One of three folding blades on a drone propeller that turns clockwise seen from above.

Datum: the pivot's axis at the root's mid height; x outward. The rotor's axis is at x = -46.
- The root turns between two washers, 32 mm across and 12 mm apart.
- Set in the root: a bronze bush of 13 mm outside diameter, and an aluminium tang 3.04 mm thick. The tang is rounded at radius 17.5 mm about the pivot, tapers to an end at x = 38.5, and has four 5 mm holes to key it and one of 3.2 mm, at x = -12, for a pin in the mould.
- The next rotor, of the same size, has its axis 984 mm away.
- Speed: 3,500 rpm in hover, 4,500 at most, without flutter. Thrust per blade 49 N, and 82 N at most.
- Sun, damp and chemicals.
- 2,700 a year.

At 2,700 a year with metal inserts, this is an injection moulding, in PA6-GF30. It reaches 457 mm from the rotor's axis, which leaves 70 mm to the next rotor.

The chord is widest, 72 mm, at x = 120. Pitch falls from 16° inboard to 5° at the tip. The leading edge lies toward -y, for clockwise rotation.

The blade is solid, and beyond the neck each section is thickest near the quarter chord: 6.4 mm inboard, 4.5 mm at x = 320. That puts stiffness and mass forward, against flutter. I estimate flutter near 5,000 rpm, which has to be tested.

At full speed the blade pulls about 5.6 kN. Beyond the tang the nylon has about 220 mm², so it sees 25 MPa. Beside the tang's end, outside the keys, the tang leaves it only about 170 mm², and there it sees 33 MPa. Thrust adds bending: the pull holds the blade nearly straight, so the 82 N act on a lever of √(EI/F) = √(6,000 × 600 / 5,600), about 25 mm. That makes 2.1 N·m and about 13 MPa, so 46 MPa in all; moist PA6-GF30 breaks at about 110 MPa. The root is a 40 mm eye, 12 mm thick, which runs into the neck in a tapering tongue. The tang splits it into two 4.5 mm walls that set without voids. The gate is at the eye's inner end, so the weld line stays on the unloaded side.

CAD program (build123d, mm):

```python
"""CW blade."""

import math
from build123d import *

X = Vector(1, 0, 0)
Z = Vector(0, 0, 1)
SIDES = (1, -1)
PROP_RADIUS = 457
PIVOT_R = 46
EYE_D = 40
EYE_T = 12
SHIM_D = 32
EYE_ROWS = [(0, EYE_D / 2, 27, 13.2), (2.8, EYE_D / 2 - 0.2, 27, 13), (EYE_T / 2, SHIM_D / 2, 10, 7)]
TANG_T, TANG_OUTLINE, TANG_GRIP = 3.04, (17.5, 27, 11.5), 0.03  # the outline as in EYE_ROWS
TANG_KEYS = [(x, s * y, 5) for x, y in ((19, 6.5), (28.5, 4.5)) for s in SIDES]  # place and diameter
TANG_PIN, TANG_PIN_D = (-12, 0), 3.2  # a pin in the mould keeps the tang in line
BLADE_BUSH = 13
BLADE_ROWS = [(8, 17.5, 0, 35, 0, 8.5), (24, 18.5, 1.2, 37.5, 5, 7.2), (50, 21, 4.5, 50, 14, 6.3), (85, 27, 6, 67, 16, 6.3), (120, 29, 6, 72, 13, 6.3),
              (170, 27, 5.5, 66, 10, 6.3), (240, 23, 4.5, 56, 8, 5.6), (320, 18, 3.5, 47, 6.5, 4.3), (378, 13, 3, 39, 5.5, 3), (399, 6, 2.2, 31, 5, 2.3),
              (PROP_RADIUS - PIVOT_R, -3, 1.2, 21, 5, 1.6)]
TRAILING_EDGE = 0.8
BLADE_GATE, GATE_STUB = 4, 0.2  # a wide gate feeds the root until it has set, and the weld line lies on the eye's unloaded side


def sin(degrees):
    return math.sin(math.radians(degrees))


def cos(degrees):
    return math.cos(math.radians(degrees))


def tan(degrees):
    return math.tan(math.radians(degrees))


def polar(radius, angle, z=0):
    return Vector(radius * cos(angle), radius * sin(angle), z)


def at(origin, up=Z, x=None):
    """A place whose z axis is up."""
    return Location(Plane(origin, x_dir=x, z_dir=up))


def peg(spots, along, d, length, mode=Mode.ADD, taper=0):
    base = (Align.CENTER, Align.CENTER, Align.MIN)
    with Locations(*[at(s, along) for s in spots]):
        if taper:
            Cone(d / 2, d / 2 - length * tan(taper), length, align=base, mode=mode)
        else:
            Cylinder(d / 2, length, align=base, mode=mode)


def drill(spots, along, d, depth, taper=0):
    peg(spots, along, d, depth, Mode.SUBTRACT, taper)


def blade_skins(row, hand):
    """One aerofoil section: its upper and its lower line, and the blunt trailing edge. Thickest at the quarter chord, it is stiff and nose-heavy, against flutter."""
    x, nose_y, nose_z, chord, pitch, thick = row
    skins, tail = [], min(1.5, 0.6 + x / 90)  # toward the eye the section fills out to an oval
    crest = 0.5 / (0.5 + tail)
    for s in SIDES:
        spots = []
        for f in (0, 0.02, 0.08, 0.2, 0.38, 0.58, 0.78, 0.93, 1):
            camber = 0.12 * chord * sin(pitch * 4) * f * (1 - f)
            depth = (thick * (f / crest) ** 0.5 * ((1 - f) / (1 - crest)) ** tail + f * TRAILING_EDGE) / 2
            spots.append(Vector(x, hand * (nose_y - f * chord * cos(pitch)), nose_z - f * chord * sin(pitch) + camber + s * depth))
        skins.append(Edge.make_spline(spots, parameters=list(range(len(spots)))))
    return [skins[0], Edge.make_line(skins[0] @ 1, skins[1] @ 1), skins[1]]


def eye_outline(z, radius, tip, tip_radius):
    lean = math.degrees(math.acos((radius - tip_radius) / tip))
    near, far = ([X * x + polar(r, s * lean, z) for s in SIDES] for x, r in ((0, radius), (tip, tip_radius)))
    return Wire([Edge.make_three_point_arc(near[0], (-radius, 0, z), near[1]), Edge.make_line(near[1], far[1]),
                 Edge.make_three_point_arc(far[1], (tip + tip_radius, 0, z), far[0]), Edge.make_line(far[0], near[0])])


def blade_eye():
    with BuildPart() as eye:
        loft([Face(eye_outline(*row)) for row in [(-z, *rest) for z, *rest in EYE_ROWS[:0:-1]] + EYE_ROWS], ruled=True)
        peg([(0, 0, 0)], -X, BLADE_GATE, EYE_D / 2 + GATE_STUB)
    return eye.part


def make_blade_tang():
    with BuildPart() as tang:
        extrude(Face(eye_outline(0, *TANG_OUTLINE)), TANG_T, dir=Z)
        for x, y, d in [(0, 0, BLADE_BUSH - TANG_GRIP), (*TANG_PIN, TANG_PIN_D), *TANG_KEYS]:
            drill([(x, y, 0)], Z, d, TANG_T)
    return tang.part


def aerofoil(hand):
    return Solid.make_loft([Wire(blade_skins(row, hand)) for row in BLADE_ROWS])


hand = -1

tang = Pos(0, 0, -TANG_T / 2) * make_blade_tang()
with BuildPart() as part:
    add(aerofoil(hand))
    add(blade_eye())
    add(tang, mode=Mode.SUBTRACT)
    drill([(*TANG_PIN, TANG_T / 2)], -Z, TANG_PIN_D, (EYE_T + TANG_T) / 2)
    drill([(0, 0, -EYE_T / 2)], Z, BLADE_BUSH, EYE_T)

result = part.part
```
